A drone's hub is a six-sided box, and this is the wall that carries its outside plug. It keeps dust and fingers out and bears no flight load.

Take the middle of the wall as datum. Above and below are plates 2 mm thick, with 39 mm between them. Each has two slots for this wall, 1.7 mm wide and 11.7 long over their round ends, centred 37 mm left and right. The arm hinges at both sides leave 118.3 mm at the wall's inner face.

The plug needs a 15 mm square opening, centred 28 mm to the left as seen from outside, at mid-height. The wall is dropped in from above before the upper plate goes on, and should need no screws. We build 300 hubs a year.

Without load or screws, the wall can be a flat sheet that the two plates trap. I rout it from 1.5 mm phenolic laminate with carbon cloth, which has 0.2 mm of play in the 1.7 mm slots.

The body is 118 x 39 mm, so it fills the gap between the plates and clears the hinges by less than 0.2 mm a side. Two tabs on each long edge, 10 mm wide, reach 2 mm further and end flush with the plates' outer faces. In the round-ended slots they have about 0.4 mm at each end.

A router leaves a radius in every inside corner, and at a tab's root that would hold the wall off the plate. So each root has a 2.2 mm round relief, cut into the body's edge, and the tabs seat fully. The plug's opening is 15 mm square with 1.1 mm corners, and leaves about 11 mm of panel to the nearest relief.

CAD program (CadQuery, mm):

```python
"""Port panel."""

import cadquery as cq


def quarters(x, y):
    return [(x, y), (x, -y), (-x, y), (-x, -y)]


PLATE_T = 2
HUB_H = 43
HUB_GAP = HUB_H - 2 * PLATE_T
PANEL_T = 1.5
PANEL_L = 118
TAB_L = 10
TAB_X = 37
TAB_RELIEF = 2.2
PORT, PORT_X, PORT_R = 15, -28, 1.1


def make_side_panel():
    reliefs = [
        (tab_x + x, y)
        for tab_x in (TAB_X, -TAB_X)
        for x, y in quarters((TAB_L + TAB_RELIEF) / 2, HUB_GAP / 2)
    ]
    return (
        cq.Workplane("XY")
        .rect(PANEL_L, HUB_GAP)
        .extrude(PANEL_T)
        .pushPoints(reliefs)  # reliefs let the tabs seat
        .circle(TAB_RELIEF / 2)
        .cutBlind(PANEL_T)
        .pushPoints(quarters(TAB_X, (HUB_GAP + PLATE_T) / 2))
        .rect(TAB_L, PLATE_T)
        .extrude(PANEL_T)
    )


port = (
    cq.Workplane("XY")
    .center(PORT_X, 0)
    .rect(PORT, PORT)
    .extrude(PANEL_T)
    .edges("|Z")
    .fillet(PORT_R)
)

result = make_side_panel().cut(port)
```
